Two battery packs, each 44 x 138 x 43 mm and 0.6 kg, ride side by side on a 4 mm foam pad under a drone's nose, centred 147 mm forward of the rotors' centre, and must slide out from the front after their straps are opened. The carrier hangs from M4 nuts in the frame, 62 mm either side at 110 and 185 mm forward. It also holds eight closed M4 standoffs for a 3 kg payload, pressed into 7.1 mm holes 40 mm either side at 179, 189, 199 and 209 mm forward. The frame's underside is 313 mm above ground, the payload needs 200 mm of that, landings reach 3 g, and 150 are built yearly.

I make it as one bent channel in 5052-H32, 1.5 mm thick, which takes tight bends without cracking. It is laser-cut and bent four times, so it needs no welds.

The walls stand 98 mm apart, for packs that take 89 mm together. The tray is 53.5 mm deep: sheet, pad and pack fill 48.5 mm, and 5 mm stays free for the straps. Both ends are open, so the packs slide out forward. Flanges reach 70 mm either side and take the four M4 screws.

The first payload threads lie ahead of the front frame screws. So the walls do not stop at the flanges' front end, 195 mm forward, but slant down to the floor's front edge at 216 mm and stiffen the floor under the load. I estimate 20 MPa per g with 3 kg there, 60 MPa in a hard landing, still to be tested.

CAD program (FreeCAD, mm):

```python
"""Battery tray. The origin is below the rotors' centre, level with the floor's underside; the nose points to -y, and the frame's underside is at z = 53.5."""

import math

import FreeCAD as App
import Part
from FreeCAD import Vector

CLEAR = {2.5: 2.9, 3: 3.4, 4: 4.5, 5: 5.5, 6: 6.6}  # clearance holes
SHEET = 1.5
PAYLOAD_PITCH = 10
PACK = (44, 138, 43)
PACK_Y = -147
TRAY_HALF, TRAY_DEPTH, TRAY_FLANGE_X, TRAY_WALL_Y, TRAY_TONGUE_W = 49, 53.5, 70, (-195, -90), 96
TRAY_NOSE_Y = PACK_Y - PACK[1] / 2  # the walls slant down to the floor's front edge, and carry the front payload mount
TRAY_SCREW_SPOTS = [(62, -185), (62, -110)]
FRONT_MOUNT_X, FRONT_MOUNT_Y, FRONT_MOUNT_HOLES = 40, -194, 4  # front payload mount: rows 80 apart, 4 x M4 at 10
PAYLOAD_NUT = (7.1, 12, 9)  # closed standoffs that point down, away from the packs: diameter, length, thread
TRAY_SLOT, TRAY_SLOT_Y, TRAY_SLOT_PITCH = (6, 56), -130, 14


def both_sides(spots):
    return [(side * x, y) for x, y in spots for side in (1, -1)]


FRONT_MOUNT_SPOTS = both_sides([(FRONT_MOUNT_X, FRONT_MOUNT_Y + (k - (FRONT_MOUNT_HOLES - 1) / 2) * PAYLOAD_PITCH) for k in range(FRONT_MOUNT_HOLES)])


def outline(*parts):
    """The face within these points (x, y) and arcs (x, y, radius, start angle, end angle), joined by lines."""
    edges, ends = [], []
    for part in parts:
        if len(part) == 2:
            points = [Vector(*part, 0)]
        else:
            x, y, r, start, end = part
            angles = [math.radians(a) for a in (start, (start + end) / 2, end)]
            points = [Vector(x + r * math.cos(a), y + r * math.sin(a), 0) for a in angles]
            edges.append(Part.Arc(*points).toShape())
        ends.append((points[0], points[-1]))
    for (_, p), (q, _) in zip(ends, ends[1:] + ends[:1]):
        edges.append(Part.LineSegment(p, q).toShape())
    return Part.Face(Part.Wire(Part.sortEdges(edges)[0]))


def tray_floor_holes():
    holes = [Part.makeCylinder(PAYLOAD_NUT[0] / 2, SHEET, Vector(x, y, 0)) for x, y in FRONT_MOUNT_SPOTS]
    r = TRAY_SLOT[0] / 2
    reach = TRAY_SLOT[1] / 2 - r
    for k in range(-2, 3):
        x = k * TRAY_SLOT_PITCH
        slot = outline((x, TRAY_SLOT_Y + reach, r, 0, 180), (x, TRAY_SLOT_Y - reach, r, 180, 360))
        holes.append(slot.extrude(Vector(0, 0, SHEET)))
    return holes


def tray_floor():
    edge, tongue = TRAY_HALF - SHEET, TRAY_TONGUE_W / 2
    back, corner = PACK_Y + PACK[1] / 2, 4
    relief_x, relief_y = TRAY_HALF - 5 + SHEET, TRAY_WALL_Y[1] + SHEET
    return outline(
        (-edge, TRAY_NOSE_Y),
        (edge, TRAY_NOSE_Y),
        (edge, TRAY_WALL_Y[1]),
        (relief_x, relief_y, SHEET, 270, 90),  # bend reliefs
        (tongue, relief_y + SHEET),
        (tongue - corner, back - corner, corner, 0, 90),
        (corner - tongue, back - corner, corner, 90, 180),
        (-tongue, relief_y + SHEET),
        (-relief_x, relief_y, SHEET, 90, -90),
        (-edge, TRAY_WALL_Y[1]),
    ).extrude(Vector(0, 0, SHEET))


def tray_wall():
    """The wall on the +x side with its bends and flange; the inside radius is one thickness."""
    low = (TRAY_HALF - SHEET, 2 * SHEET)
    high = (TRAY_HALF + 2 * SHEET, TRAY_DEPTH - 2 * SHEET)
    section = outline(
        (*low, 2 * SHEET, -90, 0),
        (*high, SHEET, 180, 90),
        (TRAY_FLANGE_X, TRAY_DEPTH - SHEET),
        (TRAY_FLANGE_X, TRAY_DEPTH),
        (*high, 2 * SHEET, 90, 180),
        (*low, SHEET, 0, -90),
    )
    section.rotate(Vector(0, 0, 0), Vector(1, 0, 0), 90)
    section.translate(Vector(0, TRAY_WALL_Y[1], 0))
    wall = section.extrude(Vector(0, TRAY_NOSE_Y - TRAY_WALL_Y[1], 0))
    slant = [(TRAY_NOSE_Y, 2 * SHEET), (TRAY_WALL_Y[0], TRAY_DEPTH - 2 * SHEET), (TRAY_WALL_Y[0], TRAY_DEPTH), (TRAY_NOSE_Y, TRAY_DEPTH)]
    nose = Part.Face(Part.makePolygon([Vector(0, y, z) for y, z in slant + slant[:1]]))
    return wall.cut(nose.extrude(Vector(TRAY_FLANGE_X + 1, 0, 0)))


wall = tray_wall()
tray = tray_floor().multiFuse([wall, wall.mirror(Vector(0, 0, 0), Vector(1, 0, 0))]).removeSplitter()
screw_holes = [Part.makeCylinder(CLEAR[4] / 2, TRAY_DEPTH + 2, Vector(x, y, -1)) for x, y in both_sides(TRAY_SCREW_SPOTS)]
tray = tray.cut(tray_floor_holes() + screw_holes)

result = tray
Part.show(result)
```
